- Carries two loudspeakers behind the chest grilles of a talking robot.
- Datum: the centre of a steel shelf's top face; x sideways, y negative toward the chest, z up, mm.
- The shelf has M4 threads at (±25, −55).
- Speakers: 52 square, 105 g each, four M3 holes on a 42 square, a basket that needs a 48 opening and reaches 32 back. Their centres belong at x = ±80, z = 66, their mounting faces at y = −78.
- The chest's shell leaves room as far as y = −85.
- A 40 square beam crosses behind, its front face at y = −20.
- The robot rolls over floor joints and small sills; nothing may buzz.
- 120 a year.

The two speakers sit wide apart and high over a narrow fixing, so the bracket is a T: a 70 mm wide stem rising from a foot on the shelf, and a 218 × 58 mm crosspiece with a speaker at each end. It is cut from 2 mm steel with a single bend, so there is no joint to rattle.

The crosspiece leaves 3 mm round the speakers' frames, and its front face lies at y = −78, where they seat. Each has a 48 mm opening for the basket. The M3 holes are 4.2 mm, for clinch nuts on the back, because 2 mm of steel holds too little M3 thread and the back is hard to reach once the bracket is in.

The foot runs rearward to y = −45, under the two M4 screws, which can be reached from above between the speakers. The piece is tumbled to take off the cut edges, then zinc plated.

The part in CadQuery (millimetres):

```python
"""Speaker bracket. Origin: the centre of the shelf's top face."""

import cadquery as cq

FAR = 2000
GRILLE_X = 80
GRILLE_Z = 1153
CLEAR = {3: 3.4, 4: 4.5, 5: 5.5, 6: 6.6, 8: 9}
CLINCH = {3: (4.2, 6.3, 1.5), 4: (5.4, 7.9, 2), 5: (6.4, 8.7, 2), 6: (8.7, 11, 4)}  # hole, body, height
THIN = 2
BEND_R = {2: 2, 3: 4, 4: 4}  # inside radius by thickness
SHELF_Z = (1018, 1085)
BOX_Y = -55
BOX_SCREWS = 50
SPEAKER_W = 52
SPEAKER_CUT = 48
SPEAKER_SCREWS = 42
SPEAKER_Y = -78


def bent(points, t):
    """A wide bent sheet whose L section has the points as its corners, the outer bend second, the inner fifth."""
    sheet = cq.Workplane("YZ").polyline(points).close().extrude(FAR, both=True)
    for (y, z), radius in ((points[1], BEND_R[t] + t), (points[4], BEND_R[t])):
        sheet = sheet.edges(cq.selectors.NearestToPointSelector((0, y, z))).fillet(radius)
    return sheet


centre, stem = GRILLE_Z - SHELF_Z[1] - THIN, BOX_SCREWS + 20
speakers = [(-GRILLE_X, centre), (GRILLE_X, centre)]
speaker_screws = [
    (x + dx, z + dz)
    for x, z in speakers
    for dx in (-SPEAKER_SCREWS / 2, SPEAKER_SCREWS / 2)
    for dz in (-SPEAKER_SCREWS / 2, SPEAKER_SCREWS / 2)
]

sheet = bent(
    [
        (BOX_Y + 10, 0),
        (SPEAKER_Y, 0),
        (SPEAKER_Y, FAR),
        (SPEAKER_Y + THIN, FAR),
        (SPEAKER_Y + THIN, THIN),
        (BOX_Y + 10, THIN),
    ],
    THIN,
)
front = (
    cq.Workplane("XZ")
    .rect(stem, 2 * centre)
    .extrude(FAR)
    .moveTo(0, centre)
    .rect(2 * GRILLE_X + SPEAKER_W + 6, SPEAKER_W + 6)
    .extrude(FAR)
    .edges("|Y")
    .edges("not <Z")
    .fillet(6)
    .pushPoints(speakers)
    .circle(SPEAKER_CUT / 2)
    .cutBlind(FAR)
    .pushPoints(speaker_screws)
    .circle(CLINCH[3][0] / 2)
    .cutBlind(FAR)
)
box_screws = (
    cq.Workplane("XY")
    .pushPoints([(-BOX_SCREWS / 2, BOX_Y), (BOX_SCREWS / 2, BOX_Y)])
    .circle(CLEAR[4] / 2)
    .extrude(THIN)
)

result = sheet.intersect(front).cut(box_screws)
```
